- Insulating body of a three-pole 600 V, 30 A switch. It keeps the poles apart and fingers off the line side, which stays live at off.
- Positions y/z (mm): y across, z up from the middle pole; depth from the floor's front face. Poles at z −50, 0, 50.
- Steel rear wall: 36.5 behind; 4.8 mm screws at y −38 and 74, z −75 and 110.
- Stab block: face 32.5 behind, live parts within y ±63, z 15 to 65.
- Crossbar: 18 diameter along z, axis at y 64, 21.1 in front; dropped in from the front.
- Line straps, 13 wide: screw at y −27, M5 terminal at y −39. Leads come through at y −66.
- Arc chutes: feet 20 x 1.5 at y 3, 11.75 either side of each pole.
- Toggle frame: M4 at 8/108 and 58/108.
- Fuse deck: 60 in front, screws at y −50 and 42, z ±75. It shuts in the line side from the front, and its tongues close the crossbar's bearings.
- Room: z below 119.
- Contacts press 52 N a pole; arcs.
- 1,000 a year.

Floor, pole walls, bearings and live-side skirt all need the same insulation, so one moulding does the work of several pieces and earns its tool. BMC, compression moulded, stands arcs and heat and doesn't soften as a thermoplastic would.

Everything opens to the front or the back, so the tool needs no slides. The bearings are 18.3 mm round at the bottom and open forwards, which also lets the crossbar drop in. Walls have 1 degree of draft: the 60 mm pole walls go from 4.6 mm at the floor to 2.5 mm at the top.

Four legs stand on the rear wall. A skirt runs back 28 mm from the floor, to 0.5 mm from the stab block and 4.5 mm from the wall: gaps too narrow for a finger.

Low ribs 13.3 mm apart keep each 13 mm strap from turning on its one screw. Pockets under the terminals leave room for their nuts. Two ribs 9.5 mm deep stiffen the floor under the toggle.

The model, in FreeCAD:

```python
"""Base. Drawn from the front: the floor's face is z = 0, the middle pole y = 0.

The brief's y is x here, and its z is y; names in _Y and _Z keep the brief's letters."""

import math

import FreeCAD as App
import Part
from FreeCAD import Vector

SKIN = 1.5
CLEAR_M4 = 4.5
PILOT = 3.8  # for thread-cutting screws 4.8 in thermoset
WALL = 4  # of the mouldings
STAB_X = SKIN + WALL
POLE_Z, POLE_PITCH = 140, 50
POLES = (-POLE_PITCH, 0, POLE_PITCH)
WALLS = [POLE_PITCH * k for k in (-1.5, -0.5, 0.5, 1.5)]
FLOOR, CELL_H, BASE_Y = 38, 60, 84  # from the rear wall's back to the floor's face, height of the pole walls, half the base's width
POST_Y, LEG_Y, LEG_Z = (-50, 42), (-38, 74), (-75, 110)
DECK_SCREWS = [(y, z) for y in POST_Y for z in (WALLS[0], WALLS[-1])]
BASE_SCREWS = [(y, z) for y in LEG_Y for z in LEG_Z]
BAR_Y = 64
BEARING_D = 18.3
THROW = 26
WIPE = 7.5
ARM_PIVOT = Vector(14, 14, 0)
ARM_NOSE = Vector(49, 4, 0)
PAD_T = 2
STRAP_T = 3
STRAP_W = 13
UP, DOWN = Vector(0, 0, 1), Vector(0, 0, -1)
NOSE_ON = App.Rotation(UP, -THROW).multVec(ARM_PIVOT) + App.Rotation(UP, WIPE - THROW).multVec(ARM_NOSE - ARM_PIVOT)
BAR_H = STRAP_T + 2 * PAD_T - NOSE_ON.y
STRAP_Y = -27
LINE_Y = -39
CHUTE_Y = 3
CHUTE_W = 22
ARC_T = 1.5
FOOT_L = 20
SLOT_PLAY = 0.3
TOGGLE_Z = 248
FRAME_SCREWS = (8, 58)
DRAFT = math.tan(math.radians(1))


def outline(x, y, z, length, width, radius):
    """Rectangle about (x, y) with sharp or round corners, or a slot if the ends are full rounds."""
    a, b = length / 2 - radius, width / 2 - radius
    if radius == 0:
        corners = [(a, b), (-a, b), (-a, -b), (a, -b), (a, b)]
        return Part.makePolygon([Vector(x + i, y + j, z) for i, j in corners])
    if b < 1e-6:
        rounds = [(a, 0, -90, 90), (-a, 0, 90, 270)]
    else:
        rounds = [(a, b, 0, 90), (-a, b, 90, 180), (-a, -b, 180, 270), (a, -b, 270, 360)]
    arcs = [Part.makeCircle(radius, Vector(x + i, y + j, z), UP, start, end) for i, j, start, end in rounds]
    edges = []
    for arc, following in zip(arcs, arcs[1:] + arcs[:1]):
        start, end = arc.valueAt(arc.LastParameter), following.valueAt(following.FirstParameter)
        edges += [arc, Part.makeLine(start, end)]
    return Part.Wire(edges)


def block(x, y, z, length, width, radius, height, taper=1):
    """Block with draft, from z up, or down if the height is negative."""
    wires = []
    for h in (0, height):
        inset = taper * DRAFT * abs(h)
        corner = radius - inset if radius else 0
        wires.append(outline(x, y, z + h, length - 2 * inset, width - 2 * inset, corner))
    return Part.makeLoft(wires, True, True)


def pockets(d, depth, places, z=0, direction=DOWN):
    """Blind holes in a moulding, with draft."""
    return [Part.makeCone(d / 2, d / 2 - depth / 100, depth, Vector(x, y, z), direction) for x, y in places]


r, under, skirt, toggle = BEARING_D / 2, -WALL, FLOOR - WALL - STAB_X - 0.5, TOGGLE_Z - POLE_Z

floor_l = LEG_Z[1] - LEG_Z[0] + 16
base = block(0, LEG_Z[0] - 7.5 + floor_l / 2, 0, 2 * BASE_Y + 1, floor_l, 5, -WALL)

# a skirt shuts in the stabs and line leads, which stay live at off
skirt_outside = block(0, 0, under, 2 * BASE_Y - 1, 2 * WALLS[-1] + 6, 5, -skirt)
skirt_inside = block(0, 0, under, 2 * BASE_Y - 8, 2 * WALLS[-1] - 1, 2, -skirt, taper=-1)
added = [skirt_outside.cut(skirt_inside)]

# walls between the poles, with posts for the deck
added += [block(1.5, z, 0, 2 * BASE_Y - 6, 4.6, 1.5, CELL_H) for z in WALLS]
added += [Part.makeCone(6.5, 6.5 - CELL_H * DRAFT, CELL_H, Vector(y, z, 0)) for y, z in DECK_SCREWS]

# bearings of the crossbar
bar_end = -WALLS[-1] - 10
left, right = Vector(BAR_Y - r, bar_end, BAR_H), Vector(BAR_Y + r, bar_end, BAR_H)
top_left, top_right = left + Vector(-0.8, 0, 45), right + Vector(0.8, 0, 45)
bearing = Part.Wire([
    Part.Arc(left, Vector(BAR_Y, bar_end, BAR_H - r), right).toShape(),
    Part.makeLine(right, top_right),
    Part.makeLine(top_right, top_left),
    Part.makeLine(top_left, left),
])
removed = [Part.Face(bearing).extrude(Vector(0, -2 * bar_end, 0))]

# ribs keep the line straps from turning
for z in POLES:
    for side in (-0.5, 0.5):
        added.append(block(CHUTE_Y - 8, z + side * (STRAP_W + 3.3), 0, 12, 3, 1, 2))

# legs
leg = FLOOR - SKIN - WALL
added += [Part.makeCone(6.5, 6.5 - leg * DRAFT, leg, Vector(y, z, under), DOWN) for y, z in BASE_SCREWS]

# ribs under the toggle, bosses under the line straps
for side in (-8, 8):
    added.append(block(sum(LEG_Y) / 2, toggle + side, under, LEG_Y[1] - LEG_Y[0] + 6, 3.6, 1, -9.5))
for z in POLES:
    added.append(block((STRAP_Y + LINE_Y) / 2, z, under, STRAP_Y - LINE_Y + 15, 15, 7.5, -9.5))

# slots for the chutes' feet and the line leads
for z in POLES:
    for side in (-0.5, 0.5):
        slot_z = z + side * (CHUTE_W + ARC_T)
        removed.append(block(CHUTE_Y, slot_z, 0, FOOT_L + SLOT_PLAY, ARC_T + SLOT_PLAY, 0, -WALL, taper=-1))
    removed.append(block(LINE_Y - 27, z, 0, 25, 18, 4, -WALL, taper=-1))

removed += [Part.makeCylinder(CLEAR_M4 / 2, WALL + 2, Vector(y, toggle, under - 1)) for y in FRAME_SCREWS]
removed += pockets(10, 6, [(LINE_Y, z) for z in POLES])
removed += pockets(PILOT + 0.1, 11, [(STRAP_Y, z) for z in POLES])
removed += pockets(PILOT + 0.14, 16, DECK_SCREWS, CELL_H)
removed += pockets(PILOT + 0.14, 16, BASE_SCREWS, SKIN - FLOOR, UP)

result = base.multiFuse(added).removeSplitter().cut(removed).removeSplitter()
Part.show(result)
```
